Two lead-acid blocks stand one behind the other in a sliding tray and must be held down and kept from shifting. Use the tray's floor as z = 0 and the middle of the pack as x = y = 0, with y along the vehicle.

Each block is 260 mm wide, 168 mm long and 208 mm high, all ±2 mm, and weighs 20.5 kg. Foam pads 10 mm thick go before, between and behind the blocks and on top of them; they work best squeezed to about 7 mm. M5 studs rise 10 mm from the tray at x = 0, y = ±192.5. Live battery posts stand at x = ±100.

The tray leaves through a doorway whose top edge is at z = 222. An emergency stop gives 2 m/s². Acid blocks are changed every few years. Quantity: 300 a year.

One hat-shaped strap over both blocks uses the two studs and leaves the posts free. It is 2 mm DC01, 40 mm wide, laser cut, bent four times and zinc plated. Its edges stay 80 mm from the middle of each live post.

The inside follows from blocks and foam: 2 × 168 + 3 × 7 = 357 mm long and 208 + 7 = 215 mm high. Blocks at either end of their tolerance still squeeze every pad. The top comes to 217 mm, 5 mm under the doorway.

An emergency stop pushes the pack with 41 × 2 = 82 N, which the foam spreads over the strap's upright legs. Friction under the blocks helps. The feet reach 22 mm out from the legs' inner faces, with 5.5 mm holes at 14 mm, and two nuts free the whole pack.

CAD program (build123d, mm):

```python
"""Battery strap. Here the tray's floor is at z = 36, and the middle of the pack at x = 0, y = 1174.5."""

from math import atan2, cos, degrees, pi, radians, sin
from build123d import *

def polar(radius, angle):
    return radius * cos(radians(angle)), radius * sin(radians(angle))


CLEAR = {3: 3.4, 4: 4.5, 5: 5.5, 6: 6.6, 8: 9, 10: 11}
THIN = 2
SKIRT_Z = 26
FLOOR_Z = SKIRT_Z + 8  # the tray's underside
BATTERY, BATTERY_Z = (260, 168, 208), FLOOR_Z + THIN  # each size may be 2 more or less
PAD_GAP = 7
STRAP_Y0, STRAP_FOOT, STRAP_W = 996, 22, 40
STRAP_Y1 = STRAP_Y0 + 2 * BATTERY[1] + 3 * PAD_GAP
STRAP_Z, STRAP_STUDS = BATTERY_Z + BATTERY[2] + PAD_GAP, [(0, STRAP_Y0 - 14), (0, STRAP_Y1 + 14)]
CUT = Mode.SUBTRACT


def outline(*corners):
    """A closed outline. A third number breaks that corner: a chamfer if positive, a radius if negative."""
    with BuildSketch() as sketch:
        Polygon(*[corner[:2] for corner in corners], align=None)
        for x, y, size in (corner for corner in corners if len(corner) > 2):
            vertex = sketch.vertices().sort_by_distance((x, y, 0))[0]
            chamfer(vertex, size) if size > 0 else fillet(vertex, -size)
    face = sketch.face()
    return face if face.normal_at().Z > 0 else -face


def bent(thickness, *path, radius=None):
    """The section of a bent sheet, whose metal lies to the left of the path. The inner radius is one thickness."""
    radius = radius or thickness
    ways = [atan2(b[1] - a[1], b[0] - a[0]) for a, b in zip(path, path[1:])]
    near, far = [], []
    for (x, y), before, after in zip(path, ways[:1] + ways, ways + ways[-1:]):
        turn = (after - before + pi) % (2 * pi) - pi
        dx, dy = polar(thickness / cos(turn / 2), degrees(before + turn / 2) + 90)
        radii = [(-radius - thickness * (s * turn > 0),) if turn else () for s in (1, -1)]
        near.append((x, y, *radii[0]))
        far.append((x + dx, y + dy, *radii[1]))
    return outline(*near, *far[::-1])


def pad(face, start, end, plane=Plane.XY, mode=Mode.ADD):
    extrude(plane.offset(start) * face, amount=end - start, dir=plane.z_dir, mode=mode)


def rounds(diameter, start, end, spots=((0, 0),), plane=Plane.XY, mode=Mode.ADD):
    with Locations(*[plane.location * Pos(*spot, (start + end) / 2) for spot in spots]):
        Cylinder(diameter / 2, abs(end - start), mode=mode)


path = [(STRAP_Y0 - STRAP_FOOT, BATTERY_Z), (STRAP_Y0, BATTERY_Z), (STRAP_Y0, STRAP_Z),
        (STRAP_Y1, STRAP_Z), (STRAP_Y1, BATTERY_Z), (STRAP_Y1 + STRAP_FOOT, BATTERY_Z)]
with BuildPart() as strap:
    pad(bent(THIN, *path), -STRAP_W / 2, STRAP_W / 2, Plane.YZ)
    rounds(CLEAR[5], BATTERY_Z, BATTERY_Z + THIN, STRAP_STUDS, mode=CUT)

result = strap.part
```
